- Clamps the outer ring of a 40 x 80 x 18 ball bearing in a motor's front flange, from inside the motor.
- The bearing's rear face is the datum. The flange's hub, bored 80 mm, ends 2.8 mm behind it.
- Two M6 screws come through the flange from the front, on a 92 mm circle, 180 degrees apart, reaching 11.2 mm behind the datum. They are tightened to 4 N m.
- At 90 degrees to them, on the same circle, the hub has a 4.2 mm hole for a 4 mm dowel.
- The shaft, 47 mm there, turns at 3,000 rpm; it has a 54 mm collar 11 mm behind the datum. The part waits loose on the shaft while the flange is pushed on, and must be able to slide back 1.5 mm.
- The bearing's inner ring and seal must not be touched: keep clear inside 69.6 mm.
- Windings begin at a radius of 56 mm.
- Thrust 490 N; 4,000 a year.

The flange goes on over a keeper already waiting loose on the shaft, so the keeper must find its own place. A spigot of 79.9 mm centres it in the hub's bore, and a pressed-in dowel lines its threads up with the screws.

It is laser-cut from S235 plate: an 88 mm disc with three ears, two tapped M6 and one for the dowel. The ears reach a radius of 53 mm, 3 mm short of the windings. Spigot and bore are then turned, and the part is zinc-plated.

The spigot is 3 mm long against a 2.8 mm recess, so it seats on the ring with 0.2 mm still open at the hub. The screws give about 4 / (0.2 × 0.006) = 3.3 kN each, far above 490 N of thrust. Total thickness is 9.5 mm, which leaves the 1.5 mm of slide and 6.5 mm of thread. A relief 70 mm across and 1 mm deep clears the inner ring, and the 48 mm bore clears the shaft by 0.5 mm.

The model, in build123d:

```python
"""Bearing keeper. z = 0 is the end of its spigot, which presses on the outer ring."""

import math
from build123d import *

LEAD_IN = 0.5
DOWEL_D = 4
DOWEL_PRESS = 0.02
REGISTER_PLAY = 0.1
KEEPER_CIRCLE = 92
KEEPER_SCREW = 6
KEEPER_T = 9.5
KEEPER_D = 88
KEEPER_BORE = 48
KEEPER_EAR = 14
KEEPER_PILOT = 3
KEEPER_RELIEF = (70, 1)
FRONT_BEARING = (40, 80, 18)


def polar(radius, angle):
    return radius * math.cos(math.radians(angle)), radius * math.sin(math.radians(angle))


def ring_of(circle, count, first):
    return [polar(circle / 2, first + k * 360 / count) for k in range(count)]


def outline(corners, plane=Plane.XY):
    """A face through corners (u, v) or (u, v, radius)."""
    with BuildSketch(plane) as face:
        with BuildLine():
            Polyline([c[:2] for c in corners], close=True)
        make_face()
        for u, v, *radius in corners:
            if radius:
                fillet(face.vertices().sort_by_distance((u, v, 0))[0], radius[0])
    return face.sketch


def section(corners):
    """Half a section of a round piece, through corners (r, z) or (r, z, radius)."""
    return outline(corners, Plane.XZ)


def sharp_corners(sketch):
    """The vertices at which an outline has a kink."""
    ends = [(edge @ t, edge % t) for edge in sketch.edges() for t in (0, 1)]
    ways = lambda vertex: [way for at, way in ends if (at - Vector(vertex)).length < 1e-4]
    return [vertex for vertex in sketch.vertices() if ways(vertex)[0].cross(ways(vertex)[1]).length > 0.01]


KEEPER_HOLES, KEEPER_DOWEL = ring_of(KEEPER_CIRCLE, 2, 0), polar(KEEPER_CIRCLE / 2, 90)
KEEPER_SPIGOT_R = (FRONT_BEARING[1] - REGISTER_PLAY) / 2
KEEPER_SPIGOT = [(KEEPER_SPIGOT_R - LEAD_IN, 0), (KEEPER_SPIGOT_R, LEAD_IN), (KEEPER_SPIGOT_R, KEEPER_PILOT)]
KEEPER_INSIDE = [(KEEPER_RELIEF[0] / 2, 0), (KEEPER_RELIEF[0] / 2, KEEPER_RELIEF[1]), (KEEPER_BORE / 2 + LEAD_IN, KEEPER_RELIEF[1]), (KEEPER_BORE / 2, KEEPER_RELIEF[1] + LEAD_IN)]


def keeper_outline():
    """A disc with two ears for its screws and one for its dowel."""
    with BuildSketch() as plate:
        Circle(KEEPER_D / 2)
        SlotCenterToCenter(KEEPER_CIRCLE, KEEPER_EAR)
        SlotCenterPoint((0, KEEPER_CIRCLE / 4), KEEPER_DOWEL, KEEPER_EAR)
        fillet(sharp_corners(plate), 2)
    return plate.sketch


with BuildPart() as keeper:
    extrude(keeper_outline(), KEEPER_T)
    revolve(section([*KEEPER_SPIGOT, (KEEPER_D, KEEPER_PILOT), (KEEPER_D, 0)]), Axis.Z, mode=Mode.SUBTRACT)
    revolve(section([(0, 0), *KEEPER_INSIDE, (KEEPER_BORE / 2, KEEPER_T), (0, KEEPER_T)]), Axis.Z, mode=Mode.SUBTRACT)
    with Locations(KEEPER_HOLES):
        Hole(KEEPER_SCREW / 2)
    with Locations(KEEPER_DOWEL):
        Hole((DOWEL_D - DOWEL_PRESS) / 2)

result = keeper.part
```
